We need the piece that ties a tower's sheet-steel corner cover to the frame post behind it. Take the post's M6 thread as datum. It sits in the middle of a flat, upright post face 60 mm wide. The cover's front wall, 1.5 mm steel, stands square to that face, with its inner surface 118.5 mm in front of the thread. Beyond the post face there is 85 mm of free depth before the cover folds back.

Four of these pieces hold one cover, and a glazed door hangs on it. Together they weigh about 40 kg, so count on 100 N downward at the cover wall for each piece. The cover must come off again with its ties on it. The hall is dry and heated. We use 3,200 a year.

The load hangs 118.5 mm from the screw, so the strap should stand on edge. A 40 x 3 mm flat strip against the post face does that: 100 N x 118.5 mm is 12 N m on 800 mm³, or 15 MPa. The same strip lying flat would have 60 mm³ and see about 200 MPa, close to the yield of DC01.

One bend is enough. The front end turns up into a lip 28 mm high, which lies flat on the cover's inner surface and is welded there, so the strap leaves with the cover. The other end runs 18 mm past the screw and stays within the post's 30 mm half width. A 6.6 mm hole takes the M6 screw. The strip is already the right width, so it only needs cutting, drilling and bending, with an inside radius equal to its thickness.

The model, in FreeCAD:

```python
"""Corner strap, drawn lying down: the post's face is z = 0 with its M6 thread at the origin, and y is upright in the tower."""

import math

import FreeCAD as App
import Part
from FreeCAD import Vector

CLEAR = {3: 3.4, 4: 4.5, 5: 5.5, 6: 6.6, 8: 9, 10: 11}
SKIN = 1.5
STRAP = 3
STRAP_W = 40
STRAP_TAIL = 18
STRAP_LIP = 28
FRONT_X = 120

x = SKIN - FRONT_X
y = -STRAP_W / 2
inner = STRAP
outer = inner + STRAP
bend = Vector(x + outer, y, outer)
diagonal = Vector(-math.sqrt(0.5), 0, -math.sqrt(0.5))

# Section, from the top of the lip round the outside of the bend and back along the inside
lip_out = Vector(x, y, STRAP_LIP)
lip_in = Vector(x + STRAP, y, STRAP_LIP)
tail_out = Vector(STRAP_TAIL, y, 0)
tail_in = Vector(STRAP_TAIL, y, STRAP)
outer_start = bend + Vector(-outer, 0, 0)
outer_end = bend + Vector(0, 0, -outer)
inner_start = bend + Vector(0, 0, -inner)
inner_end = bend + Vector(-inner, 0, 0)

profile = Part.Wire([
    Part.LineSegment(lip_out, outer_start).toShape(),
    Part.Arc(outer_start, bend + diagonal * outer, outer_end).toShape(),
    Part.LineSegment(outer_end, tail_out).toShape(),
    Part.LineSegment(tail_out, tail_in).toShape(),
    Part.LineSegment(tail_in, inner_start).toShape(),
    Part.Arc(inner_start, bend + diagonal * inner, inner_end).toShape(),
    Part.LineSegment(inner_end, lip_in).toShape(),
    Part.LineSegment(lip_in, lip_out).toShape(),
])
part = Part.Face(profile).extrude(Vector(0, STRAP_W, 0))
part = part.cut(Part.makeCylinder(CLEAR[6] / 2, STRAP))

result = part
Part.show(result)
```
